This piece holds the tilt bearings of a ceiling-hung water cannon in their housing, and shuts one side of the slot through which the barrel moves. Coordinates are (rearward, toward the crown) from the tilt axis.

- Bearing outer ring 55 mm, pushing with 1.45 kN; a 42 mm collar turns inside it.
- Four M5 housing screws at (±20.5, ±26.5).
- Three tie rods with M5 screws at (62, 70), (53, −93) and (−70, −76), which steady the frame against 94 N sideways.
- A drum of 84 mm radius turns 1 mm from the inner face; cover its rim.
- Two flanges that close the slot's ends meet this piece at −66.5 toward the crown and at 53.5 rearward.
- A water pipe, 18 mm to each side of the axis, crosses at −85 and beyond.
- The cover's inside lies 94 mm ahead of the axis and 108 mm toward the crown, with a 75 mm corner radius.
- Indoors, damp. 800 a year.

All the interfaces lie in one plane, so a flat plate does the job: 3 mm 5052 aluminium, laser-cut and black anodised, with no tooling.

The central hole is 50 mm. It leaves a 2.5 mm lip over the bearing's outer ring and 4 mm round the turning collar. The housing screws carry the thrust on from there.

A disc of 85 mm radius covers the drum's rim. Toward the front and the crown the plate grows to follow the cover, 2.5 mm inside it, and it ends level with the two flanges so that the slot is boxed in. The foot is cut flat at 82 mm to leave about 3 mm to the water pipe, which leaves the last 2 mm of the drum's rim uncovered there.

Each tie rod has an ear 24 mm wide that runs in toward the axis, so the pull goes straight to the housing screws.

The part in build123d (millimetres):

```python
"""Bearing cap. It holds the tilt bearings in, is one wall of the box round the drum, and has an ear for each tie rod."""

import math
from build123d import *

PLATE, SHEET = 3.04, 1.52  # stock gauges
CLEAR = {2: 2.4, 3: 3.4, 4: 4.5, 5: 5.5}  # clearance holes


def tan(angle):
    return math.tan(math.radians(angle))


def corners(x, y):
    return [(x, y), (-x, y), (-x, -y), (x, -y)]


TILT_Z = 351
SEAM_Z = 173
CROWN_Z = 462
SKIRT_Y = 103
FACE_DRAFT = 2
CHEEKS = (99, SKIRT_Y, CROWN_Z, 78, 21)  # half width, half depth, top, arch radius, edge radius
SWIVEL_SCREWS, CAP_HOLE = corners(20.5, 26.5), 50
TIE_RODS = [(62, 70), (53, -93), (-70, -76)]
ROD_EAR = 24
SHIELD_R = 84
CAP_INSET = 5.5
LINER_CHIN = -65
LINER_BACK = 52
CAP_FOOT = -82


def arch(half_y, top, corner, inset=0):
    """The cover's side view, so far inside its skin."""
    top -= inset
    foot, crown = half_y - inset, half_y - inset - (top - SEAM_Z) * tan(FACE_DRAFT)
    with BuildSketch(Plane.YZ) as side:
        Polygon((-foot, SEAM_Z), (foot, SEAM_Z), (crown, top), (-crown, top), align=None)
        if corner:
            fillet(side.vertices().group_by(Axis.Y)[-1], corner - inset)
    return side.sketch


def cheek_outline(inset):
    """The cover's side view about the tilt axis."""
    return Plane((0, 0, TILT_Z), x_dir=(0, 1, 0), z_dir=(1, 0, 0)).to_local_coords(arch(*CHEEKS[1:4], inset))


with BuildPart() as cap:
    with BuildSketch() as outline:
        add(cheek_outline(CAP_INSET))
        with Locations((LINER_BACK + SHEET, LINER_CHIN - SHEET)):
            Rectangle(2 * SKIRT_Y, 2 * SKIRT_Y, align=(Align.MAX, Align.MIN), mode=Mode.INTERSECT)
        Circle(SHIELD_R + 1)
        with Locations((0, CAP_FOOT)):
            Rectangle(SKIRT_Y, SKIRT_Y, align=(Align.CENTER, Align.MAX), mode=Mode.SUBTRACT)
        fillet(outline.vertices().sort_by(Axis.X)[0], 3)
        for x, y in TIE_RODS:
            SlotCenterPoint((x / 2, y / 2), (x, y), ROD_EAR)
        Circle(CAP_HOLE / 2, mode=Mode.SUBTRACT)
    extrude(amount=PLATE)
    with Locations(*SWIVEL_SCREWS, *TIE_RODS):
        Hole(CLEAR[5] / 2)

result = cap.part
```
